- Needed: 5,000 a year of the magnetic core for the rotor of a 2.2 kW induction motor. It carries the flux between the copper cage and the stator, and passes the torque to the shaft.
- Datum: the core's front end, on the shaft axis.
- Shaft: steel, 18.04 mm seat from 2 mm behind the datum to past the core's rear end, with a 19.5 mm shoulder at the datum. The core is shrunk on.
- Stator: bore 30 mm, twelve slots, from 0 to 82 mm behind the datum.
- Cage: sixteen 3 mm copper bars, evenly spaced on a 24.6 mm circle and parallel to the axis. They are pushed in endways, brazed to a copper ring against each end, then locked with resin.
- Duty: two poles, 400 Hz, 24,000 rpm, 0.88 N m. The drive gives 8 A at most, so magnetising current must stay low.
- It runs in a closed cavity, near 130 °C by estimate.

Flux, torque and the pull of the bars at speed all pass through this core. It is a stack of stamped 0.35 mm M270-35A sheets, interlocked, 82 mm long to match the stator. Twelve stator slots pass at 12 × 400 = 4,800 Hz, and thin insulated sheets limit the eddy currents this causes.

- **Outside, 29.4 mm.** This leaves an air gap of 0.3 mm a side. A wider gap would need more magnetising current. The outside is ground.
- **Bore, 18.015 mm.** It is 0.025 tight on the shaft. The torque needs only 0.88 / 0.009 = 98 N of grip, and both parts are steel, so warming together does not loosen them.
- **Bar holes, 3.05 mm.** The bars slide in and resin fills the play. Between holes 1.75 mm of steel remains, five sheet thicknesses.
- **Slits, 1 mm wide.** They cut the steel path outside each bar that would leak flux round it. The lips left still hold the bar, which pulls outward with 0.0052 × 2,513² × 0.0123 = 404 N.

The model, in FreeCAD:

```python
"""Rotor core. z = 0 is its rear end and +z points to the front; the brief's datum, the front end, is at z = 82."""

import FreeCAD as App
import Part
from FreeCAD import Vector

SHRINK = 0.04
CORE_SHRINK = 0.025
STATOR_BORE = 30
STACK_L = 82
AIR_GAP = 0.3
ROTOR_BORE = 18
BARS = 16
BAR_HOLE = 3.05
BAR_R = 12.3
BAR_SLIT = 1
ROTOR_D, CORE_BORE = STATOR_BORE - 2 * AIR_GAP, ROTOR_BORE + SHRINK - CORE_SHRINK
stock = 0

core = Part.makeCylinder((ROTOR_D + stock) / 2, STACK_L)
core = core.cut(Part.makeCylinder((CORE_BORE - stock) / 2, STACK_L))

bar = Part.makeCylinder(BAR_HOLE / 2, STACK_L, Vector(BAR_R, 0, 0))
slit = Part.makeBox(BAR_HOLE, BAR_SLIT, STACK_L, Vector(BAR_R, -BAR_SLIT / 2, 0))
slot = bar.fuse(slit)
for i in range(BARS):
    core = core.cut(slot.rotated(Vector(0, 0, 0), Vector(0, 0, 1), i * 360 / BARS))

result = core.removeSplitter()
Part.show(result)
```
